This shaft carries the planets of a 5:1 servo gearmotor and drives the customer's pulley. Distances run rearward from the machine face.

- Pulley: 16 h6 shaft ending at −25 mm; key 5 x 5 x 16 centred at −14 mm; M5 end screw; hub stop at −3.5 mm.
- Load: 780 N sideways at mid-key, 9 N m peak, 1,000 rpm.
- Seal lip for 20 mm, between −2 and 3 mm, fitted from the front.
- Bearings: 20 x 42 x 12 from 9 mm, with a shim 20 x 26 x 0.5 behind it; 30 x 42 x 7 from 47 mm.
- Three planets, 17.4 mm across and 13 mm wide, centred at 32.6 mm on a 13.5 mm orbit, with 0.5 mm washers each side, on 6.02 mm pins that can be replaced.
- Ring gear round them: 42.2 mm inside.
- The sun, 11.9 mm across, enters from behind to 25 mm; its bearing, 12 x 21 x 5 from 48 mm, slides in this shaft against a 1.5 mm spring.
- Splashing water; 1,500 a year.

Shaft and planet cage are one piece, so no joint between them has to carry 9 N m. I use stainless 420, since the end is wet and the seal land must be hard. It is turned, drilled while still solid, milled, hardened and ground.

Bending at the front bearing is 780 × 29 / 785 mm³ = 29 MPa. The cage is 41 mm across, inside the ring's teeth. Three windows, 23 by 14.2 mm, let each planet slide in with its washers and 0.2 mm of end play. The posts between them are about 7 mm deep.

Each pin is held on both sides of its window. The bores open to the front, where the bearing's shim traps the pins, and a 2 mm hole behind each lets a drift push the pin out. The seal land is 19.94 mm, so the bearing passes over it without scoring. A 25° cone opens the lip from the 18.6 mm hub stop.

The 20 mm seat ends in a relief, 0.9 mm wide and 0.2 mm deep, against the cage's face at 21.5 mm. Grinding leaves a radius in a sharp corner, and the shim's bore clears the seat by only about 0.1 mm, so without the relief the shim would ride on the radius instead of lying flat. The relief leaves 19.6 mm of shaft: even under the front bearing's full moment, bending there is 780 × 29 / 740 mm³ = 31 MPa.

The part in build123d (millimetres):

```python
"""Carrier shaft."""

import math
from build123d import *

PILOT_H = 2.5                           # the gearmotor's centring rim (pilot) reaches this far in front of the machine face
SHAFT_D, SHAFT_L = 16, 25
SHOULDER_D, SHOULDER_AT = 18.6, -PILOT_H - 1            # the flat that a hub stops on, clear of the pilot
KEY_W, KEY_L, KEYWAY_DEPTH, KEY_AT = 5, 16, 3, -14      # DIN 6885 A
KEYWAY_W, KEYWAY_L = KEY_W - 0.02, KEY_L + 0.2          # P9
SHAFT_TAP, SHAFT_TAP_DEPTH = 5, 12.5                    # for a pulley's end screw
PRESS = 0.012
FLOAT = 0.02
EDGE, LEAD = 0.3, 0.6                   # edge break, lead-in
SEAL_LEAD = 25
PITCH = {2: 0.4, 2.5: 0.45, 3: 0.5, 5: 0.8}
MODULE = 0.6
SUN_TEETH, PLANET_TEETH, PLANETS = 18, 27, 3
ORBIT = MODULE * (SUN_TEETH + PLANET_TEETH) / 2
PLANET_W = 13
PIN_D, PIN_L, PIN_START = 6, 21.5, 21.6
WASHER_T = 0.5
FRONT_BEARING, FRONT_BEARING_AT = (20, 42, 12), 9       # 6004
REAR_BEARING, REAR_BEARING_AT = (30, 42, 7), 47         # 6806
SUN_BEARING, SUN_BEARING_AT = (12, 21, 5), 48           # 6801
OUTPUT_SEAL = (20, 30, 5)
OUTPUT_LAND_D, OUTPUT_LAND_END = OUTPUT_SEAL[0] - 0.06, 7       # the front bearing passes over the land without touching it
SHIM_T, SPRING_H = 0.5, 1.5             # the shim behind the front bearing; the sun bearing's spring, as fitted
FRONT_BEARING_END = FRONT_BEARING_AT + FRONT_BEARING[2]
CHEEK_FRONT = FRONT_BEARING_END + SHIM_T        # the shim lies between bearing and cheek, and traps the pins
RELIEF, RELIEF_W = 0.2, 0.9             # depth and width: keeps the grinding radius out of the seat's corner, so that the shim lies flat
CARRIER_END = REAR_BEARING_AT + REAR_BEARING[2]
CARRIER_D, SUN_ROOM_D, SUN_ROOM_START = 41, 14, 23.5
WINDOW_START, END_PLAY = 25.5, 0.2
WINDOW_L = PLANET_W + 2 * WASHER_T + END_PLAY
WINDOW_W, WINDOW_R, WINDOW_FLOOR = 23, 3.2, 3
PIN_END = PIN_START + PIN_L
PIN_DRILL = (5.85, PIN_END + 0.2 - CHEEK_FRONT)     # diameter and depth before grinding
KNOCK_OUT_D, KNOCK_OUT_R = 2, 12.75                 # a drift pushes each pin out from behind


def polar(radius, angle):
    return radius * math.cos(math.radians(angle)), radius * math.sin(math.radians(angle))


def ring_of(radius, count, start=0):
    return [polar(radius, start + 360 / count * k) for k in range(count)]


PINS = ring_of(ORBIT, PLANETS)
KNOCK_OUTS = ring_of(KNOCK_OUT_R, PLANETS)


def lip_lead(start_d, land_d, z):
    """The corners of the cone that opens a seal's lip on to its land."""
    return [(start_d, z), (land_d, z + (land_d - start_d) / 2 / math.tan(math.radians(SEAL_LEAD)))]


SPRING_AT = SUN_BEARING_AT - SPRING_H
CARRIER_FRONT = [(SHAFT_D, -SHAFT_L, 0.8), (SHAFT_D, SHOULDER_AT), *lip_lead(SHOULDER_D, OUTPUT_LAND_D, SHOULDER_AT), (OUTPUT_LAND_D, OUTPUT_LAND_END),
                 (FRONT_BEARING[0] + PRESS, OUTPUT_LAND_END + EDGE), (FRONT_BEARING[0] + PRESS, CHEEK_FRONT - RELIEF_W),
                 (FRONT_BEARING[0] + PRESS - 2 * RELIEF, CHEEK_FRONT - RELIEF_W), (FRONT_BEARING[0] + PRESS - 2 * RELIEF, CHEEK_FRONT),
                 (CARRIER_D, CHEEK_FRONT, LEAD)]
CARRIER_BACK = [(CARRIER_D, REAR_BEARING_AT - 0.5, LEAD), (33, REAR_BEARING_AT - 0.5), (33, REAR_BEARING_AT),
                (REAR_BEARING[0] + PRESS, REAR_BEARING_AT), (REAR_BEARING[0] + PRESS, CARRIER_END, LEAD)]
CARRIER_IN = [(SUN_ROOM_D, SUN_ROOM_START), (SUN_ROOM_D, SPRING_AT, EDGE), (SUN_BEARING[1] + FLOAT, SPRING_AT), (SUN_BEARING[1] + FLOAT, CARRIER_END, LEAD)]


def bevelled(corners):
    """The points of a closed outline whose corners (a, b, chamfer) are cut off."""
    points = []
    for k, (a, b, *chamfer) in enumerate(corners):
        if not chamfer:
            points.append((a, b))
            continue
        for other in corners[k - 1], corners[(k + 1) % len(corners)]:
            share = chamfer[0] / math.dist((a, b), other[:2])
            points.append((a + (other[0] - a) * share, b + (other[1] - b) * share))
    return points


def half_section(outside, inside=None):
    """The face to revolve about z between an outside and an inside outline; solid if there is no inside."""
    inside = inside or [(0, outside[0][1]), (0, outside[-1][1])]
    with BuildSketch(Plane.XZ) as section:
        with BuildLine():
            Polyline(bevelled([(d / 2, *rest) for d, *rest in outside + inside[::-1]]), close=True)
        make_face()
    return section.sketch


def room_section(inside):
    """The face to revolve for a bored room, with the lead-ins at its mouths."""
    first, last = inside[0], inside[-1]
    front = [(first[0] + 2 * first[2], first[1]), (first[0], first[1] + first[2])] if len(first) > 2 else [first]
    back = [(last[0], last[1] - last[2]), (last[0] + 2 * last[2], last[1])] if len(last) > 2 else [last]
    return half_section(front + inside[1:-1] + back)


def drill_point(d, angle=118):
    return d / 2 / math.tan(math.radians(angle / 2))


def tap_drill(thread, depth):
    """Diameter and depth of the hole under a blind thread."""
    return thread - PITCH[thread], depth + 3 * PITCH[thread]


def drilling(*steps, point=118, chamfer=EDGE):
    """What drills take away below z = 0: steps (diameter, depth), a chamfer at the mouth and the drill's point."""
    first = steps[0][0]
    outline = [(first + 2 * chamfer, 0), (first, -chamfer)] if chamfer else [(first, 0)]
    for (d, depth), following in zip(steps, [*steps[1:], None]):
        outline += [(d, -depth)] + ([(following[0], -depth)] if following else [])
    with BuildPart() as tool:
        revolve(half_section(outline, [(0, 0), (0, -depth - drill_point(d, point))]), Axis.Z)
    return tool.part


def tapping(thread, depth):
    return drilling((thread, depth), tap_drill(thread, depth), chamfer=0.2)


def from_front(z, spots):
    return [Pos(x, y, z) * Rot(180, 0, 0) for x, y in spots]


def from_rear(z, spots):
    return [Pos(x, y, z) for x, y in spots]


with BuildPart() as carrier:
    revolve(half_section(CARRIER_FRONT + CARRIER_BACK), Axis.Z)
    revolve(room_section(CARRIER_IN), Axis.Z, mode=Mode.SUBTRACT)
    for k in range(PLANETS):
        with BuildSketch(Plane.YZ.rotated((0, 0, 360 / PLANETS * k)).offset(WINDOW_FLOOR)):
            with Locations((0, WINDOW_START + WINDOW_L / 2)):
                RectangleRounded(WINDOW_W, WINDOW_L, WINDOW_R)
        extrude(amount=CARRIER_D / 2, mode=Mode.SUBTRACT)
    with Locations(from_front(CHEEK_FRONT, PINS)):
        add(drilling((PIN_D, PIN_END - CHEEK_FRONT), PIN_DRILL, point=140), mode=Mode.SUBTRACT)
    with Locations(from_rear(CARRIER_END, KNOCK_OUTS)):
        add(drilling((KNOCK_OUT_D, CARRIER_END - PIN_END), chamfer=0), mode=Mode.SUBTRACT)
    with BuildSketch(Plane.YZ.offset(SHAFT_D / 2 - KEYWAY_DEPTH)):
        with Locations((0, KEY_AT)):
            SlotOverall(KEYWAY_L, KEYWAY_W, rotation=90)
    extrude(amount=KEY_W, mode=Mode.SUBTRACT)
    with Locations(from_front(-SHAFT_L, [(0, 0)])):
        add(tapping(SHAFT_TAP, SHAFT_TAP_DEPTH), mode=Mode.SUBTRACT)

result = carrier.part
```
